A belt drives each wheel of our 1.3 kg robot, and we need the piece that joins belt, bearings and tyre. Measure z outward from the plane 0.5 mm outside the side rail; all in mm.

Two 625 bearings (5 × 16 × 5) sit on a fixed axle at z 5 to 10 and z 24.5 to 29.5. The rail's axle boss, 15 in diameter, reaches out to z 4. The foam tyre is 64 outside, 24.1 in the bore, and lies from z 13.5 to 29.5. A guard clears the outer bearing by 0.4.

The belt is 2 mm pitch GT, 82 teeth, 3 wide, from a flanged 25-tooth pulley 52.4 away. The left front and right rear wheels use the track at z 0.8 to 4.3, the other two the one at z 5.1 to 8.6. A wheel must go on and off from outside with the belt in place.

Peak torque is 0.54 N m; a landing puts 650 N on the tyre. Make eight a year, one pattern for all corners.

At 52.4 mm centres an 82-tooth belt calls for 34 teeth here. I run them over 9.4 mm, across both tracks, so the same hub serves every corner.

There are no flanges, because one would stop the wheel from sliding into a belt already hanging there. The first millimetre is a cone that lifts the belt on; the flanged drive pulley does the guiding.

PA12 printed from powder gives the teeth directly. The two bearing seats are then bored on a lathe to 15.92 mm, a light press fit. Between them a 13 mm bore leaves a shoulder for each bearing. At the inner end a 16.6 mm recess clears the rail's boss by 0.8 mm all round, and still leaves about 1.4 mm of nylon under the tooth grooves.

The tyre is glued on a 24 mm seat and located by a 27 mm collar.

The model, in FreeCAD:

```python
"""Wheel hub. Its teeth span both belt tracks and end in a cone, without flanges, so that it slides into its belt; the drive pulley guides the belts."""

import FreeCAD as App
import Part
from FreeCAD import Vector
from math import pi

LEAD, GAP = 0.3, 0.2  # lead-in chamfers; room between printed and cut pieces
RUN_GAP = 0.5
NYLON_PRESS = 0.08
TYRE_W = 16
TYRE_Y = 75
TYRE_SEAT_D, TYRE_STOP_D, TYRE_STOP_T, WHEEL_NECK_D, WHEEL_BORE, WHEEL_RECESS_D, WHEEL_NOSE_D = 24, 27, 1.2, 22, 13, 16.6, 19
WHEEL_BEARING = (5, 8.5, 16, 5)  # 625: bore, inner ring, outside, width
WHEEL_SEAT_D = WHEEL_BEARING[2] - NYLON_PRESS
AXLE_SHOULDER_Y = 66.5
RAIL_IN = 53
RAIL_T = 8
RAIL_OUT = RAIL_IN + RAIL_T
GT2 = (2, 0.25, 0.63, 0.55, 0.65, 0.2)  # 2 mm GT
WHEEL_TEETH = 34
DRIVE_BELT_W = 3
FLANGE_T = 0.8
PULLEY_Y, TRACK_W = RAIL_OUT + RUN_GAP, DRIVE_BELT_W + RUN_GAP
PULLEY_W = 3 * FLANGE_T + 2 * TRACK_W


def rim_r(teeth, belt):
    """Outside radius of a toothed pulley."""
    return teeth * belt[0] / (2 * pi) - belt[1]


def turned(*points):
    """A round piece, from its half section as (radius, z)."""
    corners = [Vector(r, 0, z) for r, z in points]
    section = Part.Face(Part.makePolygon(corners + corners[:1]))
    return section.revolve(Vector(0, 0, 0), Vector(0, 0, 1), 360)


def toothed(teeth, belt, width):
    """A toothed pulley, with a groove on the x axis."""
    groove = Part.makeCylinder(belt[4], width, Vector(rim_r(teeth, belt) - belt[5], 0, 0))
    grooves = [groove.rotated(Vector(0, 0, 0), Vector(0, 0, 1), 360 * i / teeth) for i in range(teeth)]
    return Part.makeCylinder(rim_r(teeth, belt), width).cut(grooves)


WHEEL_HUB_L = TYRE_Y + TYRE_W - PULLEY_Y
WHEEL_SEAT_ZS = (AXLE_SHOULDER_Y + WHEEL_BEARING[3] - PULLEY_Y, WHEEL_HUB_L - WHEEL_BEARING[3])

stop, seat, recess, (inner, outer) = TYRE_Y - PULLEY_Y, WHEEL_SEAT_D / 2, WHEEL_RECESS_D / 2, WHEEL_SEAT_ZS
mouth, rim = inner - WHEEL_BEARING[3], rim_r(WHEEL_TEETH, GT2) + GAP

hub = toothed(WHEEL_TEETH, GT2, PULLEY_W)
hub = hub.cut(turned((WHEEL_NOSE_D / 2, 0), (rim, 0), (rim, 1)))
hub = hub.fuse(turned((0, PULLEY_W), (WHEEL_NECK_D / 2, PULLEY_W), (WHEEL_NECK_D / 2, stop - TYRE_STOP_T), (TYRE_STOP_D / 2, stop - TYRE_STOP_T),
                      (TYRE_STOP_D / 2, stop), (TYRE_SEAT_D / 2, stop), (TYRE_SEAT_D / 2, WHEEL_HUB_L - 1), (TYRE_SEAT_D / 2 - 1, WHEEL_HUB_L), (0, WHEEL_HUB_L))).removeSplitter()
hub = hub.cut(turned((0, 0), (recess, 0), (recess, mouth + seat - recess), (seat, mouth), (seat, inner), (WHEEL_BORE / 2, inner), (WHEEL_BORE / 2, outer), (seat, outer),
                     (seat, WHEEL_HUB_L - LEAD), (seat + LEAD, WHEEL_HUB_L), (0, WHEEL_HUB_L)))

result = hub.removeSplitter()
Part.show(result)
```
